Please design the first gear of a camera's swivel drive, which also has to serve as the slipping member of its overload clutch.

It turns on a 5 mm bronze journal. Below it is the journal's flange, 9 mm across; above it a disc spring presses with about 155 N on a rim 10 mm across. The joint is greased and set to slip at 0.15 N m when someone strikes the camera.

It drives a bronze gear of 39 teeth, module 0.4, 20° pressure angle, at 13.4 mm centres. That gear is 2.7 mm wide, and the flange's top lies 0.5 mm above its lower face. The spring's seat should be level with its upper face. The gear room is dry. 300 a year.

A centre distance of 13.4 mm at module 0.4 means 67 teeth in the pair, so this gear has 28. Its pitch diameter is 11.2 mm.

At the slip torque the teeth carry 0.15/0.0056 = 27 N. Over a width of 2.2 mm, with a form factor of 0.35, the root stress is 27/(2.2 x 0.4 x 0.35) = 87 MPa. Stainless 303 bears that, cuts freely on the hob, and runs against bronze both at the teeth and at the flange.

The 2.2 mm width fills the height from the flange to the mating gear's upper face. The root circle is 10.2 mm, so the spring's 10 mm rim lies on solid metal. The bore is a plain 5.05 mm: it has no flat or key, because the gear must be able to turn on its journal. The teeth are thinned by 0.02 mm to keep the camera's free play small.

The part in CadQuery (millimetres):

```python
"""Drive gear."""

from math import acos, cos, pi, radians, sin, tan
import cadquery as cq

ARM_MODULE = 0.4
DRIVE_TEETH = 28
ARM_BACKLASH = 0.02
GEAR_WIDTH = 2.7
DRIVE_BORE = 5.05
CLUTCH_FLANGE = (9, 0.5)
DRIVE_WIDTH = GEAR_WIDTH - CLUTCH_FLANGE[1]


def teeth(module, count, shift=0.0, backlash=0.05, tip=1.0, root=1.25):
    """Involute teeth of 20 degrees, the first on +x."""
    pitch_r, pressure = module * count / 2, radians(20)
    base_r, tip_r, root_r = pitch_r * cos(pressure), pitch_r + module * (tip + shift), pitch_r - module * (root - shift)
    foot_r = max(base_r, root_r)
    flank_r = (foot_r + tip_r) / 2

    def polar(r, angle):
        return r * cos(angle), r * sin(angle)

    def spot(r, k, side):
        roll = acos(min(base_r / r, 1))
        half = (module * (pi / 2 + 2 * shift * tan(pressure)) - backlash) / (2 * pitch_r) + tan(pressure) - pressure - tan(roll) + roll
        return polar(r, 2 * pi * k / count + side * half)

    profile = cq.Workplane("XY").moveTo(*spot(root_r, 0, -1))
    for k in range(count):
        if foot_r > root_r:
            profile = profile.lineTo(*spot(foot_r, k, -1))
        profile = (
            profile.threePointArc(spot(flank_r, k, -1), spot(tip_r, k, -1))
            .threePointArc(polar(tip_r, 2 * pi * k / count), spot(tip_r, k, 1))
            .threePointArc(spot(flank_r, k, 1), spot(foot_r, k, 1))
        )
        if foot_r > root_r:
            profile = profile.lineTo(*spot(root_r, k, 1))
        profile = profile.threePointArc(polar(root_r, 2 * pi * (k + 0.5) / count), spot(root_r, k + 1, -1))
    return profile.close()


gear = (
    teeth(ARM_MODULE, DRIVE_TEETH, backlash=ARM_BACKLASH)
    .extrude(DRIVE_WIDTH)
    .faces(">Z")
    .workplane(origin=(0, 0, DRIVE_WIDTH))
    .hole(DRIVE_BORE)
)

result = gear
```
